Last gear of a toy's walking drive, and one half of its overload clutch.

- Datum: the clutch face; x along the shaft, towards the driven hub.
- It sits on a 4 mm steel shaft, and turns on it only when the clutch slips.
- Its driver has 16 teeth of module 0.5, 20°, shifted by +0.2, and lies 18 mm away from x −3.6 to +2.1. The reduction is 3.5:1.
- The hub has six dogs on a 4.7 mm radius. They stand 0.9 mm high, are 2 mm long radially, and narrow from about 2.1 mm at the root to 1 mm at the tip.
- A spring, 6.6 mm across, presses on the gear's back with 15 N, and with 19 N when the dogs ride out.
- Torque: 0.1 N·m walking, 0.25 N·m at slip, when a child holds the legs.
- 60 rpm, greased; 100,000 a year.

The driver and the ratio call for 56 teeth, shifted by −0.2 to keep the 18 mm between centres. At slip a tooth carries 0.25 N·m/14 mm = 18 N. Over the 2.7 mm of face that is then left in the driver, that is about 32 MPa, which acetal stands. Acetal also slides well on steel, and a mould gives teeth and pockets in one shot.

Six pockets in the clutch face match the dogs with 0.03 mm to spare. Their flanks lean about 31° from the axis. With friction near 0.2, the spring's 15 N lets them start to ride at roughly 0.2 N·m, and the rising spring force brings the slip to 0.25.

As the dogs ride out, the gear moves back by 0.9 mm. It still has 2.7 mm of its face in the driver, so the teeth never part. The bore is 4.15 mm, free on the shaft, and the back is flat for the spring.

CAD program (build123d, mm):

```python
"""Crank gear. Its clutch face, the datum, lies at x = 5.5 here."""

from math import acos, atan2, cos, degrees, pi, radians, sin, tan
from build123d import *

def polar(r, angle, centre=(0, 0)):
    return (centre[0] + r * cos(radians(angle)), centre[1] + r * sin(radians(angle)))


def turn(points, angle, to=(0, 0)):
    """Corners turned about the origin, which then moves to a new place."""
    c, s = cos(radians(angle)), sin(radians(angle))
    return [(to[0] + p[0] * c - p[1] * s, to[1] + p[0] * s + p[1] * c, *p[2:]) for p in points]


def rect(u0, u1, v0, v1, radius=0):
    return [(u0, v0, radius), (u1, v0, radius), (u1, v1, radius), (u0, v1, radius)]


MAIN_HOLE = 4.15
MODULE, BACKLASH = 0.5, 0.05
CRANK_GEAR = (56, -0.2)
DOGS, DOG_R, DOG_H, CLUTCH_FACE, CRANK_GEAR_W = 6, 4.7, 0.9, 5.5, 3.5


def across(axis, level):
    return {"x": Plane.YZ.offset(level), "y": Plane.XZ.offset(-level), "z": Plane.XY.offset(level)}[axis]


def outline(corners, inset=0.0):
    """The sketch through the corners, drawn in by inset."""
    points = [Vector(c[0], c[1]) for c in corners]
    hand = 1 if sum(a.cross(b).Z for a, b in zip(points, points[1:] + points[:1])) > 0 else -1
    bends = []
    for k, (p, corner) in enumerate(zip(points, corners)):
        a, b = (p - points[k - 1]).normalized(), (points[(k + 1) % len(points)] - p).normalized()
        angle = atan2(a.cross(b).Z, a.dot(b))
        left = Vector(-a.Y - b.Y, a.X + b.X).normalized()
        p += left * (hand * inset / cos(angle / 2))
        if len(corner) > 2 and corner[2]:
            r = max(corner[2] - inset * hand * (1 if angle > 0 else -1), 0.25)
            run, bulge = r * abs(tan(angle / 2)), r / cos(angle / 2) - r
            bends.append((p - a * run, p + left * (bulge if angle > 0 else -bulge), p + b * run))
        else:
            bends.append((p,))
    edges = []
    for bend, following in zip(bends, bends[1:] + bends[:1]):
        if len(bend) > 1:
            edges.append(Edge.make_three_point_arc(*bend))
        if (following[0] - bend[-1]).length > 1e-6:
            edges.append(Edge.make_line(bend[-1], following[0]))
    return Wire(edges)


def stack(axis, sections):
    """A ruled loft through sections (level, corners, inset)."""
    loft = Solid.make_loft([across(axis, level) * outline(corners, inset) for level, corners, inset in sections], ruled=True)
    flat = lambda f: f.geom_type == GeomType.BSPLINE and f.is_planar and all(e.length - (e @ 1 - e @ 0).length < 1e-6 for e in f.edges())
    return Solid(Shell([Face(Wire([Edge.make_line(e @ 0, e @ 1) for e in f.edges()])) if flat(f) else f for f in loft.faces()]))


def turned(axis, profile, at=(0, 0), inset=0.0, start=0, arc=360):
    """A revolve of corners (radius, level); start is an angle from the first of the two axes across."""
    plane = across(axis, 0)
    spindle = Axis(plane.from_local_coords(at), plane.z_dir)
    sign = -1 if axis == "y" else 1
    corners = [(r or -inset, sign * level, *rest) for r, level, *rest in profile]
    sketch = Plane(spindle.position, x_dir=plane.x_dir, z_dir=-plane.y_dir) * Face(outline(corners, inset))
    return Solid.revolve(sketch.rotate(spindle, start), arc, spindle)


def hole(axis, at, d, start, end, lead=0.0):
    """A cored pin hole, with a lead-in at start."""
    way = 1 if end > start else -1
    mouth = [(d / 2 + lead, start), (d / 2, start + way * lead)] if lead else [(d / 2, start)]
    return turned(axis, [(0, start), *mouth, (d / 2, end), (0, end)], at)


def cut(*tools):
    add(list(tools), mode=Mode.SUBTRACT)


def teeth(gear, start, end, axis="x"):
    """An involute spur gear of 20 degrees, with a tooth on the first axis across."""
    count, shift = gear
    pitch, involute = MODULE * count / 2, lambda a: tan(a) - a
    base, tip, root = pitch * cos(radians(20)), pitch + MODULE * (1 + shift - 0.1 * (count < 14)), pitch - MODULE * (1.25 - shift)
    width = (MODULE * (pi / 2 + 2 * shift * tan(radians(20))) - BACKLASH) / (2 * pitch) + involute(radians(20))
    foot = max(base, root)
    flank = lambda r, middle, hand: Vector(*polar(r, middle + hand * degrees(width - involute(acos(min(base / r, 1))))))
    edges = []
    for middle in (360 * k / count for k in range(count)):
        up, down = ([flank(r, middle, hand) for r in (foot, (foot + tip) / 2, tip)] for hand in (-1, 1))
        gap = [down[0], *([flank(root, middle, 1), flank(root, middle + 360 / count, -1)] if root < base else []), flank(foot, middle + 360 / count, -1)]
        edges += [Edge.make_three_point_arc(*up), Edge.make_line(up[2], down[2]), Edge.make_three_point_arc(*down[::-1]), *map(Edge.make_line, gap, gap[1:])]
    return Solid.extrude(Face(across(axis, start) * Wire(edges)), across(axis, end).origin - across(axis, start).origin)


def dogs(grow):
    """The clutch's ramps, which ride out of their pockets when the legs are held."""
    sizes = ((CLUTCH_FACE + 0.1, 1.1), (CLUTCH_FACE - DOG_H, 0.5))
    return [stack("x", [(x - grow, turn(rect(DOG_R - 1, DOG_R + 1, -w, w), 360 * k / DOGS), -grow) for x, w in sizes]) for k in range(DOGS)]


with BuildPart() as gear:
    add(teeth(CRANK_GEAR, CLUTCH_FACE - CRANK_GEAR_W, CLUTCH_FACE))
    cut(*dogs(0.03), hole("x", (0, 0), MAIN_HOLE, CLUTCH_FACE, 0, 0.3))

result = gear.part
```
